Whoever switches a 12 kV ring main cabinet must be able to read its circuit off the closed main door: busbar at the top, then load switch, fuse, earthing switch, current transformer and cable. Design the blank that carries this printed diagram on flat, powder-coated sheet steel, in a free field 540 mm wide and 635 mm high between two window lattices and beside the operating opening. It is read at arm's length and carries no load, but must stay flat and legible in damp indoor air up to 40 °C; 600 a year are needed.

The label has to show six items in a vertical chain and stay stuck to a painted door in damp air. I use self-adhesive PET film, 0.2 mm thick, because it does not swell with moisture as paper does and lies flat on the sheet without screws or holes in the door.

The blank is 146 x 220 mm and stands upright, since the circuit runs from top to bottom. That gives each of the six items about 220 / 6 = 37 mm of height, enough for a symbol with its name beside it at arm's length. The field would take a larger label, but the diagram does not need one.

The corners have a 2 mm radius, because a sharp corner of film lifts first when a sleeve or cloth catches it. A steel-rule die cuts the whole outline in one stroke, and such a die is cheap enough for 600 a year.

CAD program (CadQuery, mm):

```python
"""Diagram label."""

import cadquery as cq

LABEL_T = 0.2


def label(width, height):
    return (
        cq.Workplane("XY")
        .rect(width, height)
        .extrude(LABEL_T)
        .edges("|Z")
        .fillet(2)
    )


result = label(146, 220)
```
